Two posts hold up the front edge of a sheet cover over the drive motors of a mower. Measure from the M6 threaded hole in the top of the frame rail.

- The rail's flat top is 25 mm wide; the hole lies 12 mm from its inner edge. The rail stops 50 mm behind the hole.
- The cover's underside is 107.1 mm above the rail. Its M6 bolt comes down from above, 48 mm behind the hole, and needs a thread in the post.
- A motor begins 50 mm behind the hole and rises to 52 mm above the rail.
- Two 5 mm cables run down beside the post and need something to be tied to.
- Someone may lean on the cover with 300 N per post.
- Rain and vibration. 1,200 a year.

The two bolts are 48 mm apart, and a motor fills the space below the rear one. A Z shape solves this: a foot forward on the rail, an upright that stands 16 mm ahead of the motor, and a tab that reaches back over it.

The post is laser-cut from 3.04 mm S235 and folded twice. At 24 mm wide it fits the rail's flat, and its straight edge takes a cable tie. The foot has a 6.6 mm hole for the M6 bolt. The tab has an 8.7 mm hole for a clinch nut, so the cover can be bolted from above without a spanner below.

The cover's bolt lies 21 mm behind the last point where the foot bears on the rail. 300 N x 21 mm = 6.3 N m, which gives 170 MPa in the 24 x 3.04 section, against 235. Sheet of 2 mm would see over 350 MPa and yield.

The part in OpenSCAD (millimetres):

```openscad
// Cover post. Z-section with a tab for the cover and a foot on the rail. Origin on the rail, under its front face.

$fn = 96;

MEDIUM = 1.9;
THICK = 3.04;
THICK_R = 4;
CLEAR_6 = 6.6;  // ISO 273 clearance hole
RAIL_Z = 312;
COVER_Z = 421;
COVER_BOLTS = [[270, 136], [227, 268]];
POST_W = 24;
POST_Y = 119;
POST_TAB = 28;
POST_TOE = 77;
POST_BOLT_Y = 88;

CLINCH_6 = 8.7;

high = COVER_Z - MEDIUM - RAIL_Z;
eps = 0.01;

function arc(centre, r, from, to, steps = $fn / 4) =
    [for (i = [0:steps]) let (a = from + (to - from) * i / steps) centre + r * [cos(a), sin(a)]];

// The section of bent sheet, in (y, z).
module section() {
    outer = THICK_R + THICK;
    top_bend = [outer, high - outer];
    foot_bend = [-THICK_R, outer];
    polygon(concat(
        [[POST_TAB, high]],
        arc(top_bend, outer, 90, 180),
        arc(foot_bend, THICK_R, 0, -90),
        [[POST_TOE - POST_Y, THICK], [POST_TOE - POST_Y, 0]],
        arc(foot_bend, outer, -90, 0),
        arc(top_bend, THICK_R, 180, 90),
        [[POST_TAB, high - THICK]]
    ));
}

// A hole up through one thickness of sheet, whose underside is at z.
module hole(d, y, z) {
    translate([0, y, z - eps])
        cylinder(d = d, h = THICK + 2 * eps);
}

difference() {
    rotate([90, 0, 90])
        linear_extrude(height = POST_W, center = true)
            section();
    hole(CLINCH_6, COVER_BOLTS[0][1] - POST_Y, high - THICK);
    hole(CLEAR_6, POST_BOLT_Y - POST_Y, 0);
}
```
